Two aluminium tubes form a telescopic mast: the upper, 35 mm outside, slides inside the lower, 40 mm outside. This piece sits over the lower tube's top end, which is the datum, and locks the upper tube at any height. The crew resets the height at each job with an ordinary hex key, and the lower tube's grip must hold while the upper one is loose. Tube and laser receiver weigh about 3 kg, so a 3 g jolt tries to slide them down with 90 N. The tubes overlap by about 200 mm and carry the bending themselves. Expect rain and cement splash. The machine has two masts, which makes 600 a year.

Two diameters must be gripped independently, so I make one split collar with two bores: 40.3 mm in the lower half and 35.3 in the upper. The step between them rests on the lower tube's end and sets the height.

A 2 mm slit runs down through an ear, with one M6 screw for each half, 14 mm above and below the step. A second slit crosses the ear's side of the collar at the step and ends 8 mm from the axis. Each half can then close by itself, while the back of the collar still joins them. Without that slit, loosening the upper screw would ease the lower grip too. An M6 screw clamps with thousands of newtons, far more than 90 N of sliding needs.

The body is 54 mm across and 56 high, milled from 6061-T6. The screw heads sit in 11 mm spot faces, and the threads are cut in the ear's far side, so there are no loose nuts to lose in wet concrete.

The model, in CadQuery:

```python
"""Mast collar. A slit collar: its lower screw grips the lower mast, its upper screw the upper one."""

import cadquery as cq

MAST_D = 40
UPPER_MAST_D = 35
COLLAR_D, COLLAR_H, COLLAR_EAR, COLLAR_EAR_W, COLLAR_SLIT, COLLAR_SCREW_X, COLLAR_SCREW_ZS = 54, 56, 44, 24, 2, 34, (-14, 14)

COLLAR_PLAY, COLLAR_FILLET, COLLAR_TIP_R, CROSS_SLIT_X = 0.3, 9, 3, 8

ear = (
    cq.Workplane("XY")
    .box(COLLAR_EAR, COLLAR_EAR_W, COLLAR_H, centered=(False, True, True))
    .edges("|Z").edges(">X").fillet(COLLAR_TIP_R)
)
collar = (
    cq.Workplane("XY")
    .circle(COLLAR_D / 2).extrude(COLLAR_H / 2, both=True)
    .union(ear)
    .edges("|Z").edges("<X").fillet(COLLAR_FILLET)  # where the ear meets the ring
)

lower_bore = cq.Workplane("XY").circle((MAST_D + COLLAR_PLAY) / 2).extrude(-COLLAR_H)
upper_bore = cq.Workplane("XY").circle((UPPER_MAST_D + COLLAR_PLAY) / 2).extrude(COLLAR_H)
slit = cq.Workplane("XY").box(COLLAR_EAR, COLLAR_SLIT, 2 * COLLAR_H, centered=(False, True, True))
cross_slit = (
    cq.Workplane("XY", origin=(CROSS_SLIT_X, 0, 0))
    .box(COLLAR_D, 2 * COLLAR_D, COLLAR_SLIT, centered=(False, True, True))
)  # lets each half close by itself
collar = collar.cut(lower_bore).cut(upper_bore).cut(slit).cut(cross_slit)

screws = [(COLLAR_SCREW_X, z) for z in COLLAR_SCREW_ZS]
clearance = cq.Workplane("XZ").pushPoints(screws).circle(6.6 / 2).extrude(-COLLAR_D)
heads = (
    cq.Workplane("XZ", origin=(0, COLLAR_EAR_W / 2 - 1, 0))
    .pushPoints(screws).circle(11 / 2).extrude(-COLLAR_D)
)
threads = cq.Workplane("XZ").pushPoints(screws).circle(6 / 2).extrude(COLLAR_D)

result = collar.cut(clearance).cut(heads).cut(threads)
```
